- The housing of the motor that keeps a gimbal camera's horizon level.
- The datum is the motor's front face on its axis, with z to the back. Seen along z, x points right and y down.
- Ball bearing: 42 mm outside, from z = 2 to 11. It must slide, because a wave washer of 41.5 mm in front of it preloads it with 100 N.
- Stator: 69.96 mm outside, from z = 11 to 28, fixed for good. It gives off about 15 W.
- Lid: meets the housing at z = 32, with a 69.96 mm spigot 3 mm long and four M2.5 screws on a 76 mm circle, at 45° to x.
- End stop: a pin with a 7 mm rubber sleeve, on a radius of 28 mm, reaches 3.5 mm behind the face. It stands at 140° when level, and must stop at 45° each way under 2.7 N m.
- A post ends 46 mm below the axis.
- Outdoors; 40 a year.

Bearing and stator must share one axis, or the air gap varies. I turn both seats in one set-up, from 6061-T6, which also carries the heat out.

The front wall is 10 mm thick. It holds the bearing in a 42.02 mm seat, a push fit, with a 1 mm lip of 36.5 mm bore for the washer. Behind it the 70 mm bore ends on a ledge that places the stator.

Outside, six grooves 2 mm wide and 2.5 mm deep leave fins of 78 mm, and 1.5 mm of wall over the stator. The back rim grows to 82 mm, so that the lid's M2.5 threads have metal on both sides. It still clears the post by 5 mm.

The stop is a curved slot milled into the face, 8 mm wide and 4 mm deep. Its ends are drawn in by 1°, because the sleeve is 1 mm thinner than the slot. At peak torque the pin presses with 2.7 / 0.028 = 96 N.

CAD program (CadQuery, mm):

```python
"""Roll housing."""

import math
import cadquery as cq

PITCH = {2: 0.4, 2.5: 0.45, 3: 0.5, 4: 0.7, 5: 0.8, 6: 1.0}
BEARINGS = {"6800": (10, 12.9, 19, 5), "6901": (12, 15.8, 24, 6), "6803": (17, 19.9, 26, 5), "6904": (20, 25.5, 37, 9), "6905": (25, 30.3, 42, 9)}  # bore, inner ring, outside, width
PUSH = 0.02  # on a bored seat into which a bearing's outer ring is pushed by hand
BREAK = 0.4  # edges and lead-ins
FIN_DEPTH = 2.5
HOUSING_LENGTH = 32
STATOR = (70, 50, 11, 28)
FRONT_LIP = 1
FRONT_WALL = 10
WAVE_WASHER = (41.5, 36.5, 0.4)
ROLL_FIN_D = 78
ROLL_RIM = (82, 8)
ROLL_LID_SCREW_R = 38
ROLL_FIN_GROOVES = [(z, z + 2) for z in range(2, HOUSING_LENGTH - ROLL_RIM[1], 4)]
ROLL_RANGE = (-45, 45)
STOP_R = 28
STOP_SLOT = (8, 4)
STOP_SLEEVE = (7, 4)
ROLL_STOP = 140  # where the pin stands when the camera is level


def turned(points):
    """Revolves a half section (radius, z) about z."""
    return cq.Workplane("XZ").polyline(points).close().revolve(360, (0, 0, 0), (0, 1, 0))


def tapped(d, depth):
    """A blind thread, with the core hole that runs on under it."""
    core = d - PITCH[d]
    end = depth + 2 * PITCH[d]
    return turned([(0, 0), (d / 2, 0), (d / 2, -depth), (core / 2, -depth), (core / 2, -end), (0, -end - 0.3 * core)])


def polar(r, angle):
    return r * math.cos(math.radians(angle)), r * math.sin(math.radians(angle))


def bolt_circle(r, count, first=0):
    return [polar(r, first + 360 * k / count) for k in range(count)]


def arc_slot(r, start, end, width, depth):
    """A round-ended slot along an arc about z, from z = 0 up."""
    inner, outer, middle = r - width / 2, r + width / 2, (start + end) / 2
    (x0, y0), (x1, y1) = polar(r, start), polar(r, end)
    (u0, v0), (u1, v1) = polar(width / 2, start - 90), polar(width / 2, end + 90)
    return (
        cq.Workplane("XY")
        .moveTo(*polar(outer, start))
        .threePointArc(polar(outer, middle), polar(outer, end))
        .threePointArc((x1 + u1, y1 + v1), polar(inner, end))
        .threePointArc(polar(inner, middle), polar(inner, start))
        .threePointArc((x0 + u0, y0 + v0), polar(outer, start))
        .close()
        .extrude(depth)
    )


ROLL_LID_SCREWS = bolt_circle(ROLL_LID_SCREW_R, 4, 45)
ROLL_LID_THREAD = 6


def motor_housing(front, fin_d, grooves, rim_d, rim_t):
    """front: the outline from the face to the first fin."""
    seat, lip, back = BEARINGS["6905"][2] + PUSH, WAVE_WASHER[1] / 2, HOUSING_LENGTH - rim_t
    fins = [p for a, b in grooves for p in ((fin_d / 2, a), (fin_d / 2 - FIN_DEPTH, a), (fin_d / 2 - FIN_DEPTH, b), (fin_d / 2, b))][:-1]
    return turned([(lip, 0), *front, *fins, (rim_d / 2, back), (rim_d / 2, HOUSING_LENGTH),
                   (STATOR[0] / 2 + BREAK, HOUSING_LENGTH), (STATOR[0] / 2, HOUSING_LENGTH - BREAK), (STATOR[0] / 2, STATOR[2]), (STATOR[0] / 2 - 2, STATOR[2]),
                   (STATOR[0] / 2 - 2, FRONT_WALL), (seat / 2 + BREAK, FRONT_WALL), (seat / 2, FRONT_WALL - BREAK), (seat / 2, FRONT_LIP), (lip, FRONT_LIP)])


short = math.degrees((STOP_SLOT[0] - STOP_SLEEVE[0]) / 2 / STOP_R)  # the sleeve is thinner than the slot is wide
part = motor_housing([(ROLL_FIN_D / 2 - BREAK, 0), (ROLL_FIN_D / 2, BREAK)], ROLL_FIN_D, ROLL_FIN_GROOVES, *ROLL_RIM)
part = part.cut(arc_slot(STOP_R, ROLL_STOP + ROLL_RANGE[0] + short, ROLL_STOP + ROLL_RANGE[1] - short, *STOP_SLOT))
for x, y in ROLL_LID_SCREWS:
    part = part.cut(tapped(2.5, ROLL_LID_THREAD).translate((x, y, HOUSING_LENGTH)))

result = part
```
